- One of two uprights that carry a benchtop gantry's beam; 200 a year.
- x from the machine's front, z from the bench, in mm.
- Floor sheet, on which it stands: top at z 15.
- Cross members, up to z 95, end on its inner face at x 406 and 470: M6 at z 32 and 78, 5 mm dowel at 55.
- Beam, z 366 to 491, at x 418.5: M8 at z 383, 405, 479; dowels at 394, 464, within 0.05.
- Tie bar: M6 at 492.5/498.5.
- Surrounding cover: x 377 to 500, top 512. M4 screws enter from front and back at z 145, 365, 376, 389.
- Lines crossing: x 430–480, z 102–122; x 440–450, z 45–72; x 440–473, z 396–402; leads at 480/441 and 403/380; M16 socket at 395/250; hex key at 415/441.
- Loads: 150 N sideways at the beam, shared by both uprights, sway under 0.1; 640 N upward at x 244.

Sideways sway sets the thickness. Between cross members and beam 271 mm stand free. Two steel plates 10 mm thick, this one 120 mm wide and the other 103, sway 150 x 271³ / (12 x 210,000 x 18,600) = 0.06 mm, or about 0.07 mm with the cable window at the foot. Aluminium of that size would sway three times as far and miss the limit.

The upward load is mild: 640 N x 177 mm gives about 10 MPa beside the widest cable window, even if this plate takes it all.

The outline and the three cable windows, with 5 mm corners, are laser-cut from S235. Bolt holes are drilled and the dowel holes reamed in a jig, because a laser edge can't hold 0.05 mm or a press fit. The dowels are pressed in here and slide into beam and cross members.

The 10 mm edges take the cover's M4 threads, 9 mm deep, so the cover needs no brackets. Small round holes pass the two single leads, the socket and the key.

The part in CadQuery (millimetres):

```python
"""Near upright."""

import cadquery as cq

DEPTH = 500
BOTTOM = 15
COVER_T = 1.5
MEMBER_X = (140, 406, 470)
MEMBER_END_Z = (17, 63)
MEMBER_DOWEL_Z = 40
INNER, TOP, UPRIGHT_T = 220, 512, 10
NEAR_FRONT = 377
COLUMN_SCREW_Z = (145, 389)
TIE_BAR = (12, 20)
DUCT_X = (424, 486)
DUCT_LOW_Z, DUCT_HIGH_Z = (98, 126), (393, 413)
SET_SCREW_Z = -4
FLAG_T = 1
SADDLE_HALF = 60
BEAM_X, BEAM_Z, BEAM_T = 411, 441, 15
BEAM_BOLT_Y, BEAM_DOWEL_Y = (-38, 36, 58), (-23, 47)
PENDANT_Z = 381
HOLSTER_H = 21
HOLSTER_SCREW_PITCH = 11
PENDANT_SOCKET = (395, 250)
PANEL_D = 16
PITCH = {3: 0.5, 4: 0.7, 5: 0.8, 6: 1, 8: 1.25}
CLEAR = {3: 3.4, 4: 4.5, 5: 5.5, 6: 6.6, 8: 9}
PRESS = -0.02
REAM_LEAD = 0.3
BOTH = (-1, 1)


def slab(x, y, z, r=0):
    """A block between limits, with its edges along y rounded."""
    size = [max(v) - min(v) for v in (x, y, z)]
    body = cq.Workplane("XY").box(*size, centered=False).translate((min(x), min(y), min(z)))
    return body.edges("|Y").fillet(r) if r else body


def tap(body, plane, spots, size, depth):
    """A blind tapped hole; its core is drilled two pitches further."""
    return (
        body.copyWorkplane(cq.Workplane(plane))
        .pushPoints(spots)
        .hole(size, depth)
        .copyWorkplane(cq.Workplane(plane))
        .pushPoints(spots)
        .hole(size - PITCH[size], depth + 2 * PITCH[size])
    )


SENSOR_Y = SADDLE_HALF + FLAG_T / 2
EDGE_Y = INNER + UPRIGHT_T / 2
HOLSTER_Z = [PENDANT_Z - HOLSTER_H / 2 + s * HOLSTER_SCREW_PITCH / 2 for s in BOTH]
TIE_X, TIE_Z = DEPTH - COVER_T - TIE_BAR[0] / 2, TOP - 2 * COVER_T - 0.5 - TIE_BAR[1] / 2
MEMBER_BOLTS = [(x, BOTTOM + z) for x in MEMBER_X[1:] for z in MEMBER_END_Z]
BEAM_BOLTS, BEAM_DOWELS = ([(BEAM_X + BEAM_T / 2, BEAM_Z - y) for y in ys] for ys in (BEAM_BOLT_Y, BEAM_DOWEL_Y))
MOTOR_LEAD, SENSOR_LEAD = (480, BEAM_Z), (BEAM_X - 8, BEAM_Z - SENSOR_Y)
UPRIGHT_DOWELS = BEAM_DOWELS + [(x, BOTTOM + MEMBER_DOWEL_Z) for x in MEMBER_X[1:]]
KEY_WAY = (BEAM_X - SET_SCREW_Z, BEAM_Z)  # to the gantry's set screws

y = (-(INNER + UPRIGHT_T), -INNER)
face = cq.Workplane("XZ", origin=(0, y[0], 0))

part = slab((NEAR_FRONT + COVER_T, DEPTH - COVER_T), y, (BOTTOM, TOP - COVER_T))

for spots, d in ((MEMBER_BOLTS + [(TIE_X, TIE_Z), KEY_WAY], CLEAR[6]), (BEAM_BOLTS, CLEAR[8])):
    part = part.copyWorkplane(face).pushPoints(spots).hole(d)

dowel_d = 5 + PRESS
part = part.copyWorkplane(face).pushPoints(UPRIGHT_DOWELS).cskHole(dowel_d, dowel_d + 2 * REAM_LEAD, 90)

# the screws in the column's front and back
heights = (*COLUMN_SCREW_Z, *HOLSTER_Z)
for x, out in ((NEAR_FRONT + COVER_T, -1), (DEPTH - COVER_T, 1)):
    edge = cq.Plane(origin=(x, -EDGE_Y, 0), xDir=(0, out, 0), normal=(out, 0, 0))
    part = tap(part, edge, [(0, z) for z in heights], 4, 9)

# the ways of the cables and hoses
part = (
    part.cut(slab(DUCT_X, y, DUCT_LOW_Z, r=5))
    .cut(slab((DUCT_X[0] - 2, DUCT_X[0] + 34), y, (30, DUCT_LOW_Z[0] - 10), r=5))
    .cut(slab((DUCT_X[0] + 10, DUCT_X[1]), y, DUCT_HIGH_Z, r=5))
)
for spot, d in ((MOTOR_LEAD, 14), (SENSOR_LEAD, 12), (PENDANT_SOCKET, PANEL_D + 0.2)):
    part = part.copyWorkplane(face).pushPoints([spot]).hole(d)

result = part
```
